Design the link between the middle joint and the soft tip of a prosthetic finger.

Origin on the joint's axis, X to the fingertip, Z to the back. The part straddles a housing 14.5 mm wide and turns 90° on two bushes, 5 mm outside and 1.5 mm long. Between part and housing, on each side, runs a 1 mm rod, whose line never comes nearer than 4.4 mm to the axis. It drives the part through a 2.5 mm pin at x = 4.5, z = −4.7. The rods' outer faces are 7.2 mm from the centreline. A rounded cap of 6.5 mm radius about the axis must be cleared. So must the housing's cover, which is 17 mm wide and ends at x = 4.5. Its lower edge is at z = 4.3 above the joint, and from x = −4.5 slopes down and back to x = −10.5, z = −7.

The soft tip starts at x = 18, is moulded to suit your part, and must not twist. Its 6 mm nylon core enters at z = −0.7. A 4 mm plastic stud, with a 4.6 mm sunk head in front, lies along X at z = 5.1. A grip pad, 17 × 10 mm, goes on the palm side, centred at x = 17.2. Allow for 20 N on the fingertip at x = 41. Width: at most 19.5 mm. 500 a year.

The part is a fork behind and a socket in front, with bores that must line up across both ears. It is milled from 7075 and painted.

- The ears are 7.3 to 8.8 mm from the centreline, 0.1 mm clear of the rods and as thick as the bushes are long.
- 20 N at 41 mm, over the rods' least lever of 4.4 mm, makes 186 N, or 93 N an ear. On a 2.5 × 1.5 mm pin seat that is 25 MPa on average. As the rod pulls 1.35 mm inboard of the seat's middle, the seat's inner edge bears 25 × (1 + 6 × 1.35 / 1.5) = 160 MPa, about a third of 7075's yield strength.
- The solid body starts at x = 6.8, 0.3 mm outside the cap's radius, and ends at x = 18.
- A chin runs on to x = 26 under the soft tip. It keeps the tip from twisting and gives the grip pad, which ends at x = 25.7, its full length.
- Two M2 countersunk screws from the palm side hold the core, and the pad covers most of their heads.
- The stud's bore passes 0.8 mm above the core's. At the stud's sunk head that falls to 0.5 mm, the thinnest wall inside.
- The back edges are rounded to 5 mm and the palm edges to 1 mm, which leaves 15.6 mm of flat for the 10 mm pad. A palm rounding of 2 mm would run into the pin seats: the wall under them would fall from 1.5 mm at the ear's inner face to nothing at the outer. With 1 mm, 0.55 mm is left there.

CAD program (CadQuery, mm):

```python
"""Second segment. The origin here is the knuckle's axis; the brief's origin, the middle joint's axis, is at x = 44, z = 10."""

import cadquery as cq

FAR = 200  # a cut that goes right through
M2_CLEAR = 2.2
M2_SINK = 4.5
MIDDLE = (44, 10)  # the middle joint's axis, x and z
LINK_END = (MIDDLE[0] + 4.5, MIDDLE[1] - 4.7)
LINK_SEAT_D = 2.5
DIGIT_HALF, FORK_HALF = 8.8, 7.3  # outer and inner faces of the ears, from the centreline
MIDDLE_BUSH_D = 5
LUG_R = 3.6
CUTTER_R = 1.5
SEGMENT_REAR, SEGMENT_FRONT, SEGMENT_BOTTOM, SEGMENT_TOP = 50.8, 62, 2.5, 18
SEGMENT_ROUNDS = (5, 1)  # back and palm edges; 2 on the palm would break into the pin seats
CHIN = [(SEGMENT_FRONT, 5.8), (70, 4.5)]  # runs on under the soft tip and keeps it from turning
DEFLECTOR_D = 4
DEFLECTOR_Z = 15.1
DEFLECTOR_HEAD_D = 4.6
CORE_D = 6
CORE_Z = 9.3
CORE_SCREWS = (54, 59)
COVER_FRONT = 48.5


def outline(corners):
    """A polygon; a third number at a corner is its radius."""
    points = [c[:2] for c in corners]
    sketch = cq.Sketch().polygon(points + points[:1])
    for corner in corners:
        if len(corner) > 2 and corner[2]:
            nearest = cq.selectors.NearestToPointSelector((*corner[:2], 0))
            sketch = sketch.reset().vertices(nearest).fillet(corner[2])
    return sketch.reset()


def segment_profile():
    (x, z), ear = MIDDLE, MIDDLE[1] + LUG_R
    return outline([(x - LUG_R, ear, 3.5), (x - LUG_R, z - 2.2, 3.5), (LINK_END[0] - 1.5, SEGMENT_BOTTOM),
                    (CHIN[1][0], SEGMENT_BOTTOM), CHIN[1], (*CHIN[0], CUTTER_R + 0.1), (SEGMENT_FRONT, SEGMENT_TOP),
                    (SEGMENT_REAR - 0.8, SEGMENT_TOP), (COVER_FRONT + 0.4, ear, CUTTER_R + 0.1)])


back, palm = SEGMENT_ROUNDS
section = cq.Workplane("YZ").placeSketch(
    outline([(-DIGIT_HALF, SEGMENT_BOTTOM, palm), (DIGIT_HALF, SEGMENT_BOTTOM, palm),
             (DIGIT_HALF, SEGMENT_TOP, back), (-DIGIT_HALF, SEGMENT_TOP, back)])
).extrude(FAR)
fork = cq.Workplane("XY").box(SEGMENT_REAR, 2 * FORK_HALF, 2 * FAR, centered=(False, True, True))
pins = (
    cq.Workplane("XZ")
    .pushPoints([MIDDLE]).circle(MIDDLE_BUSH_D / 2)
    .pushPoints([LINK_END]).circle(LINK_SEAT_D / 2)
    .extrude(FAR, both=True)
)
core = cq.Workplane("YZ").pushPoints([(0, CORE_Z)]).circle(CORE_D / 2).extrude(FAR)

front = cq.Workplane("YZ", origin=(SEGMENT_FRONT, 0, 0))
underside = cq.Workplane(cq.Plane((0, 0, SEGMENT_BOTTOM), (1, 0, 0), (0, 0, -1)))

segment = (
    cq.Workplane("XZ")
    .placeSketch(segment_profile())
    .extrude(FAR, both=True)
    .intersect(section)
    .cut(fork)
    .cut(pins)
    .cut(core)
    .copyWorkplane(front)
    .pushPoints([(0, DEFLECTOR_Z)])
    .cskHole(DEFLECTOR_D, DEFLECTOR_HEAD_D, 90)
    .copyWorkplane(underside)
    .pushPoints([(x, 0) for x in CORE_SCREWS])
    .cskHole(M2_CLEAR, M2_SINK, 90, CORE_Z)
)

result = segment
```
